Inside a rifle telescope a pair of prisms must tilt by up to 2 degrees in any direction to centre the view. This part carries them. Distances run rearward from the small end of a 45 degree conical seat in the tube, which widens from 19 to 26.6 mm; behind it the bore stays 26.6 mm.

The tilt's centre lies 11.7 mm back on the axis. The prism stack starts at 4.7 mm, is 16.2 mm long and 14.4 × 23.2 mm in section with its long edges rounded to 6.5 mm, and passes a 13 mm beam. A ring with an M24 × 0.5 thread, 3 mm long, clamps it from behind, and a spring pushes ring and cell forward with 15 N. Recoil adds about 200 N the same way. Build rate is 6,000 a year.

To tilt about a fixed point in a cone, the nose has to be a ball around that point. The cone's apex lies 9.5 mm ahead of its small end, so 21.2 mm from the centre, and the radius is 21.2 × sin 45° = 15 mm. It touches on a 21.2 mm circle, 0.9 mm behind the cell's front edge.

Behind the ball the cell is a 25.6 mm cylinder, 0.5 mm clear all round. Its rear edge, 12.2 mm behind the centre, moves 12.2 × tan 2° = 0.43 mm, so it stays free.

The material is 6061-T6, turned, then milled and anodised. The pocket is 14.5 × 23.3 mm with 6.5 mm corners, so a 12 mm cutter reaches all of it, and 1.1 mm of wall remains at the corners. The prism stack rests on its floor around a 13.4 mm opening that widens to 14.8 mm at the front. The thinnest wall, 0.7 mm, is at the thread's relief groove.

The model, in CadQuery:

```python
"""Prism cell. Z runs rearward from its front face, 0.2 mm behind the small end of the conical seat.

PRISM_Z and BALL_Z count from the tube's front end, 39.3 mm ahead of that small end.
"""

from math import sqrt
import cadquery as cq

RELIEF_W = 1.1
RELIEF = 0.2
PRISM_Z = 44
BALL_Z = 51
BALL_R = 15
PRISM_W = 14.4
PRISM_H = 23.2
PRISM_R = 6.5
PRISM_PLAY = 0.1
PRISM_PEAK = 6.5
FOLD = 9.3
SHIM_T = 0.3
AIR_GAP = SHIM_T * sqrt(2)
PRISM_L = PRISM_PEAK + FOLD + AIR_GAP
CELL_D, CELL_BALL, CELL_NOSE, CELL_BORE, CELL_MOUTH, CELL_THREAD_L = 25.6, 11.5, 14.8, 13.4, 24, 3
CELL_FLOOR = PRISM_Z - BALL_Z + CELL_BALL
CELL_L, BALL_END, BALL_FACE = CELL_FLOOR + PRISM_L + CELL_THREAD_L, CELL_BALL - sqrt(BALL_R ** 2 - (CELL_D / 2) ** 2), 2 * sqrt(BALL_R ** 2 - CELL_BALL ** 2)
CELL_RECESS = CELL_FLOOR + PRISM_L - RELIEF_W
CELL_IN = [(CELL_NOSE, 0), (CELL_BORE, CELL_FLOOR), (CELL_BORE, CELL_RECESS), (CELL_MOUTH, CELL_RECESS), (CELL_MOUTH, CELL_L)]

ball_mid = (BALL_FACE + CELL_D) / 4

body = (
    cq.Workplane("XZ")
    .moveTo(BALL_FACE / 2, 0)
    .threePointArc((ball_mid, CELL_BALL - sqrt(BALL_R ** 2 - ball_mid ** 2)), (CELL_D / 2, BALL_END))
    .lineTo(CELL_D / 2, CELL_L)
    .polyline([(d / 2, z) for d, z in CELL_IN[::-1]], includeCurrent=True)
    .close()
    .revolve(360, (0, 0, 0), (0, 1, 0))
)

groove = cq.Workplane("XY", origin=(0, 0, CELL_RECESS)).circle((CELL_MOUTH + RELIEF) / 2).extrude(RELIEF_W)

pocket = (
    cq.Workplane("XY", origin=(0, 0, CELL_FLOOR))
    .rect(PRISM_W + PRISM_PLAY, PRISM_H + PRISM_PLAY)
    .extrude(PRISM_L)
    .edges("|Z")
    .fillet(PRISM_R)
)

result = body.cut(groove).cut(pocket)
```
